We need 1,200 a year of the part that closes the belt case at the back of a robot's elbow and also carries the rear bearing of its roll drive, under a belt pull of about 160 N. From the roll axis in the joint plane, the case's 10 mm rim follows a radius of 78 mm and narrows to 88 mm high at x = -157; it has 4 mm dowels standing out 4 mm at (73, 0) and (-152, 0), and M4 threads at (63.2, ±36.5), (-11.9, ±72.5) and (-140.9, ±31). The bearing, 78 mm outside and 10 wide, starts at the joint plane and must be free to slide along the axis; a fixed 54 mm guide tube enters from the rear by a 72 mm collar with three screws on a 64 mm circle. Spatter falls on the outside.

A lid that also centres a bearing has to be stiff and located, so sheet metal is out. I sand-cast it in A356, joint face down, and machine it from two sides.

The plate is 8 mm thick. Round the axis it rises to a boss 22 mm high, which holds the bearing seat, a relief for the inner ring and the 54 mm bore for the tube in one line. The seat is 10.5 mm deep and bored H7, so the outer ring slides.

One dowel fits a reamed hole. The other fits a slot 5 mm long that points at the first, so they fix the cover's position without fighting over their 225 mm spacing. The M4 heads sink level with the plate's face, with 4 mm of metal beneath them. Toward the rim their seats break out through the plate's 5 mm rounded edge: the heads stand over 1 mm proud there, and the 0.6 mm lip left beside them is filed off. Three M3 threads in the boss face take the tube's collar. Paint protects the outside.

CAD program (FreeCAD, mm):

```python
"""Belt cover."""

import math
import FreeCAD as App
import Part
from FreeCAD import Vector

X, Y, Z = Vector(1, 0, 0), Vector(0, 1, 0), Vector(0, 0, 1)
STOCK = 3  # sets how far the face cutters clear; the casting itself carries 2 on its joint face and boss
LEAD = 0.5  # lead-in chamfer
PLAY = 0.04  # off the diameter of a spigot or shaft that slips in
PITCH = {3: 0.5, 4: 0.7}
TAP_DRILL = {3: 2.5, 4: 3.3}
CLEARANCE = {3: 3.4, 4: 4.5}
COUNTERBORE = {3: 6.5, 4: 8}


def polar(r, angle):
    return r * math.cos(math.radians(angle)), r * math.sin(math.radians(angle))


def circle_of(d, count, first=0):
    return [polar(d / 2, first + 360 * k / count) for k in range(count)]


def outline(corners, inset=0, z=0):
    """A wire through corners (x, y, radius), counter-clockwise, drawn in by inset."""
    spots, ends, edges = [Vector(x, y, z) for x, y, r in corners], [], []
    for k, corner in enumerate(corners):
        come = (spots[k] - spots[k - 1]).normalize()
        go = (spots[(k + 1) % len(spots)] - spots[k]).normalize()
        turn = math.atan2(come.cross(go).z, come.dot(go))
        tip = spots[k] + Z.cross(come + go).normalize() * (inset / math.cos(turn / 2))
        r = max(corner[2] - inset * math.copysign(1, turn), 1)
        leg = r * abs(math.tan(turn / 2))
        middle = tip + (go - come).normalize() * (r / math.cos(turn / 2) - r)
        ends.append((tip - come * leg, middle, tip + go * leg))
    for k, arc in enumerate(ends):
        if (arc[0] - ends[k - 1][-1]).Length > 1e-6:
            edges.append(Part.LineSegment(ends[k - 1][-1], arc[0]).toShape())
        edges.append(Part.Arc(*arc).toShape())
    return Part.Wire(edges)


def on_rim(corners, inset, near):
    """The spots of an outline, drawn in by inset, that lie nearest to those given."""
    rim = outline(corners, inset)
    found = [rim.distToShape(Part.Vertex(x, y, 0))[1][0][0] for x, y in near]
    return [(round(p.x, 1), round(p.y, 1)) for p in found]


def turned(profile):
    """A half section (radius, z) revolved about the z axis."""
    points = [Vector(r, 0, z) for r, z in profile]
    return Part.Face(Part.makePolygon(points + points[:1])).revolve(Vector(0, 0, 0), Z, 360)


def bore(d, z, depth):
    """A bore that goes up from its mouth at z, with a lead-in chamfer."""
    r = d / 2
    return turned([(0, z), (r + LEAD, z), (r, z + LEAD), (r, z + depth), (0, z + depth)])


def tap(m, x, y, z, depth):
    """A thread that goes down from its mouth at z, with its tap drill below."""
    r, core, end = m / 2, TAP_DRILL[m] / 2, -depth - 2 * PITCH[m]
    room = turned([(0, end), (core, end), (core, -depth), (r, -depth), (r, 0), (0, 0)])
    return room.translated(Vector(x, y, z))


SMALL_DOWEL_D = 4
BELT_PITCH = 3


def centres(length, driven, driver):
    """The driven pulley stands at the origin and the motor's along x."""
    a, b = [teeth * BELT_PITCH / (2 * math.pi) for teeth in (driven, driver)]
    runs = length - math.pi * (a + b)
    return (runs + math.sqrt(runs ** 2 - 8 * (a - b) ** 2)) / 4


BARREL_R = 77
ROLL_MOTOR_Y = -centres(420, 80, 48)
BELT_CASE = [(BARREL_R + 1, -BARREL_R - 1, BARREL_R + 1), (BARREL_R + 1, BARREL_R + 1, BARREL_R + 1),
             (-26, BARREL_R + 1, BARREL_R + 1), (-76, 47, 50), (ROLL_MOTOR_Y - 44, 44, 40),
             (ROLL_MOTOR_Y - 44, -44, 40), (-76, -47, 50), (-26, -BARREL_R - 1, BARREL_R + 1)]
RIM = 10  # a wall that takes cover screws
BELT_COVER_THICK = 8
SCREW_GRIP = 4
BELT_COVER_SCREWS = on_rim(BELT_CASE, RIM / 2, [(x, y * s) for x, y in ((64, 37), (-12, 73), (-140, 30)) for s in (1, -1)])
BELT_DOWELS, DOWEL_STANDS = on_rim(BELT_CASE, RIM / 2, [(73, 0), (-150, 0)]), 4  # they centre the cover's bearing on the roll axis
DOWEL_SLOT = SMALL_DOWEL_D + 1  # the second stands in a slot of this length, which points at the first
ROLL_BEARING = (60, 78, 10)
GUIDE_D = 54
GUIDE_COLLAR = 3
BELT_BOSS = 22
GUIDE_SCREWS = circle_of(64, 3, 60)
GUIDE_SCREW_LENGTH = 8


def belt_cover_skin():
    draft = math.tan(math.radians(3))
    height = BELT_COVER_THICK + 2
    case = Part.makeLoft([outline(BELT_CASE, 0, -2), outline(BELT_CASE, height * draft, BELT_COVER_THICK)], True, True)
    case = case.makeFillet(5, [e for e in case.Edges if e.CenterOfMass.z > BELT_COVER_THICK - 0.01])
    boss = Part.makeCone(54, 44, BELT_BOSS, Vector(0, 0, 2))
    boss = boss.makeFillet(5, [e for e in boss.Edges if e.CenterOfMass.z > BELT_BOSS + 2 - 0.01])
    return case.fuse(boss).removeSplitter()


def dowel_slot():
    r = SMALL_DOWEL_D / 2 + PLAY / 4
    half = (DOWEL_SLOT - SMALL_DOWEL_D) / 2
    slot = Part.Wire([
        Part.LineSegment(Vector(-half, -r, 0), Vector(half, -r, 0)).toShape(),
        Part.Arc(Vector(half, -r, 0), Vector(half + r, 0, 0), Vector(half, r, 0)).toShape(),
        Part.LineSegment(Vector(half, r, 0), Vector(-half, r, 0)).toShape(),
        Part.Arc(Vector(-half, r, 0), Vector(-half - r, 0, 0), Vector(-half, -r, 0)).toShape(),
    ])
    return Part.Face(slot).extrude(Z * (DOWEL_STANDS + 0.5)).translated(Vector(*BELT_DOWELS[1], 0))


cuts = [
    # joint face
    Part.Face(outline(BELT_CASE, -7)).extrude(Z * (-2 * STOCK)),
    # bearing seat
    bore(ROLL_BEARING[1], 0, ROLL_BEARING[2] + 0.5),  # H7: the cover slides off the outer ring
    # dowel hole
    Part.makeCylinder(SMALL_DOWEL_D / 2, DOWEL_STANDS + 0.5, Vector(*BELT_DOWELS[0], 0)),
    # dowel slot
    dowel_slot(),
    # relief for the inner ring
    Part.makeCylinder(72 / 2, 2, Vector(0, 0, ROLL_BEARING[2])),
    # guide tube seat
    bore(GUIDE_D, ROLL_BEARING[2] + 2, BELT_BOSS - ROLL_BEARING[2] - 1),
    # boss
    Part.makeCylinder(90 / 2, STOCK, Vector(0, 0, BELT_BOSS)),
]

# M3 threads
thread_depth = math.ceil(GUIDE_SCREW_LENGTH - GUIDE_COLLAR + 2 * PITCH[3])
cuts += [tap(3, x, y, BELT_BOSS, thread_depth) for x, y in GUIDE_SCREWS]

# seats for M4 heads and holes for M4
for x, y in BELT_COVER_SCREWS:
    cuts.append(Part.makeCylinder(COUNTERBORE[4] / 2, 5, Vector(x, y, SCREW_GRIP)))
    cuts.append(Part.makeCylinder(CLEARANCE[4] / 2, SCREW_GRIP + 0.5, Vector(x, y, -0.5)))

cover = belt_cover_skin().cut(cuts).removeSplitter()

result = cover
Part.show(result)
```
